Three of these fill the framed front of a drawer, to look like a louvred shutter and hide what is behind. The opening is 657 mm wide and 113 mm high in a frame 24 mm thick. From its centre, the slats sit at heights of −35, 0 and +35 mm, at mid-thickness, all leaning back 17 degrees at the top. The uprights at both ends can take slots 8 mm deep, which will be routed to suit the chosen section. A flat board lies against the back of the frame. Seen straight on, neighbouring slats must leave no slit, yet they may not touch each other or stand out of the frame. The only load is a hand brushing or pressing them. 900 are needed a year, for heated and damp rooms alike.

The section follows from the pitch and the lean. A teak strip 39 mm wide and 5.5 mm thick, with half-round edges, covers (39 − 5.5) × cos 17° + 5.5 = 37.5 mm of height. That laps the next slat by 2.5 mm. A 36 mm strip would cover only 34.7 mm and leave a slit.

Neighbours lie 35 × sin 17° = 10.2 mm apart, centre to centre across the thickness, so there is 4.7 mm of air between them. From front to back each slat takes up about 15 mm of the frame's 24.

The length is 672 mm: 7.5 mm into each slot, with 0.5 mm of play at each end. The grain runs lengthwise. The strip is ripped, planed and rounded, and the rounded edges fit slots as a router leaves them.

It is slender: about 4 to 14 N at the middle, depending on how firmly its glued ends are held, bends it 4 mm. Then it rests on the board behind, which takes the rest of a push.

CAD program (CadQuery, mm):

```python
"""Slat, drawn lying flat about its own centre: length along X, width along Y. In the frame it stands up, leaning back 17 degrees."""

import cadquery as cq

WIDTH = 820
POST_W = 50
END_PLAY = 0.5  # at the ends of boards
OPENING = WIDTH - 2 * POST_W
GAP = 1.5
FRONT_W = OPENING - 2 * GAP
STILE_W = 30
SLAT_W = 39
SLAT_T = 5.5
SLAT_SLOT = 8
SLAT_L = FRONT_W - 2 * (STILE_W - SLAT_SLOT + END_PLAY)

result = cq.Workplane("YZ").slot2D(SLAT_W, SLAT_T).extrude(SLAT_L / 2, both=True)
```
